- Closes the left flank of a tracked machine between fender and plastic hood, and holds the hood's screws.
- x runs forward from the slew axis, y left, z up from the floor, in mm.
- Hood: inner face at y 386 at z 652, leaning inward 3° as it rises. From x 244 it turns inward by 14°.
- Hood screws M6 at z 663: x −852, −448, −25, 20 and 218, and one 265 past the turn. Another at x 8, z 746.
- Fender: outer edge y 310.6, z 492 to 500.
- Tail plate at x −887, nose panel at x 540.
- An aerial bracket is welded inside the rim at x −530, z 670, and needs an earthed sheet.
- The track runs below z 421.
- Cooling air enters near x −614 to −334: at least 40 cm².
- Rubble and dust. 100 a year.

This sheet has to follow the hood closely, then turn in to the fender. I use 3 mm S235, laser-cut and bent from one blank, and weld it to the fender.

The upright wall leans 3° like the hood and lies 0.25 mm inside it. A 14° bend makes the front wing. At z 570 the sheet turns in by 48° to form a closed chine down to the fender. At the tail a facet, 175 mm long, lifts the chine's edge.

The flanges meet in two mitres. Each flange stops 0.2 mm short of the other's plane, which leaves a gap of 0.5 mm at the front and 2 mm at the tail on the inner face, and of 3 and 2.6 mm on the outer. Both are welded shut against dust.

Three millimetres would give an M6 screw only three threads. Seven 8.7 mm holes therefore take clinch nuts. A tongue rises to z 760 to carry the highest one.

Eighteen holes of 18 mm admit air: 18 × 2.54 = 46 cm².

CAD program (CadQuery, mm):

```python
"""Left tub side."""

import math
import cadquery as cq

CLINCH = {5: (6.4, 8.7, 2), 6: (8.7, 11, 4)}  # self-clinching nuts: hole, body, height
BODY_X, BODY_Y, NOSE_Y, NOSE_FROM = (-894, 545), 390, 315, 244
HOOD_Z = 652
HOOD_SEAM = -3
WALL = 4
HOOD_DRAFT = 3
VENT_D = 18
VENT_PITCH = 35
VENT_X = -617
TUB_VENT_Z = 597
HOOD_SCREW_Z = 663
REAR_SCREW_X = (-852, -448, -25)
FRONT_SCREW_X = (20, 218)
WING_SCREW = 265
SEAM_SCREW = (8, 746)
TUB_T, TUB_TOP, TUB_KNEE, TUB_CHINE, TUB_GAP = 3, 674, 570, 48, 0.25
TUB_X = (BODY_X[0] + 7, BODY_X[1] - 5.3)
TUB_CORNER, MITRE_GAP = (175, 28, 38), 0.2  # the facet by which the chine rises at the tail: length, rise and angle


def polar(r, degrees):
    return r * math.cos(math.radians(degrees)), r * math.sin(math.radians(degrees))


def bearing(a, b):
    return math.degrees(math.atan2(b[1] - a[1], b[0] - a[0]))


def plate(plane, *corners):
    """A sheet with these corners, lying on plane."""
    return cq.Workplane(plane).polyline(corners).close().extrude(TUB_T)


def fold(plane, a, b, angle, t, r):
    """Bends the sheet that lies on plane downward along its edge a-b (metal to the left).
    Gives the bend and the plane of the flange: x runs from b to a, y away from the bend."""
    start, end = plane.toWorldCoords(b), plane.toWorldCoords(a)
    edge = cq.Plane(start, end - start, plane.zDir)
    bend = (
        cq.Workplane(cq.Plane(start, edge.xDir, edge.yDir * -1))
        .rect(math.dist(a, b), t, centered=False)
        .revolve(angle, (0, -r, 0), (-1, -r, 0))
    )
    c, s = polar(1, angle)
    flange = cq.Plane(edge.toWorldCoords((0, r * s, r * c - r)), edge.xDir, edge.yDir * s + edge.zDir * c)
    return bend, flange


WING_ANGLE = -bearing((NOSE_FROM, BODY_Y), (BODY_X[1], NOSE_Y))


def hood_wall(turn=0):
    """The outside of the hoods' right side wall or, with turn, of its wing toward the nose."""
    return cq.Plane(
        (NOSE_FROM, -BODY_Y, HOOD_Z),
        (*polar(1, turn), 0),
        (*polar(1, turn - 90), math.tan(math.radians(HOOD_DRAFT))),
    )


def drills(d, spots, turn=0):
    """Cylinders through the wall at these places (x, z)."""
    return (
        cq.Workplane(hood_wall(turn))
        .workplane(offset=WALL)
        .pushPoints([(x - NOSE_FROM, z - HOOD_Z) for x, z in spots])
        .circle(d / 2)
        .extrude(-4 * WALL)
    )


def mitre(flange, other, *along):
    """Where the edge of one flange meets another, at these places along x; in the first one's plane."""
    x, y, n = flange.xDir, flange.yDir, other.zDir
    xn, yn = x.dot(n), y.dot(n)
    reach = (other.origin - flange.origin).dot(n) - MITRE_GAP
    det = x.x * yn - y.x * xn
    steps = [at - flange.origin.x for at in along]
    return [((s * yn - reach * y.x) / det, (reach * x.x - s * xn) / det) for s in steps]


def make_right_tub_side():
    """It lies against the inside of the hoods. The mitres at both ends of its chine are welded shut."""
    wall = cq.Workplane(hood_wall()).workplane(offset=-WALL - TUB_GAP - TUB_T).plane
    rear, crease, top, knee = TUB_X[0] + TUB_T - NOSE_FROM, -1.3, TUB_TOP - HOOD_Z, TUB_KNEE - HOOD_Z
    seam, tongue = HOOD_SEAM - NOSE_FROM, SEAM_SCREW[1] + 14 - HOOD_Z
    wing_l, chine_l, (corner_l, rise, corner_angle) = 303, 109, TUB_CORNER
    corner_line = (rear + 1, knee + rise), (rear + corner_l, knee + 1)
    front_seam, rear_seam = (NOSE_FROM + 8, TUB_X[1] - TUB_T - 1), (TUB_X[0] + TUB_T + 0.5, TUB_X[0] + corner_l)

    side = (
        cq.Workplane(wall)
        .polyline([*corner_line, (rear + corner_l + 3, knee), (crease, knee), (crease, top), (seam + 26, top)])
        .lineTo(seam + 26, tongue - 6)
        .tangentArcPoint((-6, 6))
        .lineTo(seam - 4, tongue)
        .tangentArcPoint((-6, -6))
        .lineTo(seam - 10, top)
        .polyline([(rear + 14, top), (rear + 14, -2), (rear, -2), (rear, knee + rise + 3)], includeCurrent=True)
        .close()
        .extrude(TUB_T)
    )

    wing_bend, wing = fold(wall, (crease, knee + 3), (crease, top), WING_ANGLE, TUB_T, TUB_T)
    chine_bend, chine = fold(wall, (rear + corner_l + 3, knee), (crease - 3, knee), TUB_CHINE, TUB_T, TUB_T)
    corner_bend, corner = fold(wall, *corner_line, corner_angle, TUB_T, TUB_T)
    side = side.union(wing_bend).union(chine_bend).union(corner_bend)

    deep, long = top - knee - 3, crease - 3 - rear
    side = side.union(
        plate(wing, (0, 0), (deep, 0), *mitre(wing, chine, *front_seam),
              (top + 2, wing_l), (top + 2, wing_l - 14), (0, wing_l - 14))
    )
    behind, ahead = mitre(chine, corner, *rear_seam[::-1]), mitre(chine, wing, *front_seam[::-1])
    side = side.union(
        plate(chine, (0, 0), (long - corner_l - 3, 0), *behind,
              (behind[1][0], chine_l), (ahead[0][0], chine_l), *ahead)
    )
    side = side.union(
        plate(corner, (0, 0), (math.dist(*corner_line), 0), *mitre(corner, chine, *rear_seam))
    )

    vents = [(VENT_X + 3 + VENT_PITCH * k, TUB_VENT_Z + VENT_PITCH * row) for k in range(9) for row in range(2)]
    screws = [(x, HOOD_SCREW_Z) for x in REAR_SCREW_X + FRONT_SCREW_X] + [SEAM_SCREW]
    return (
        side.cut(drills(VENT_D, vents))
        .cut(drills(CLINCH[6][0], screws))
        .cut(drills(CLINCH[6][0], [(NOSE_FROM + WING_SCREW, HOOD_SCREW_Z)], WING_ANGLE))
    )


result = make_right_tub_side().mirror("XZ")
```
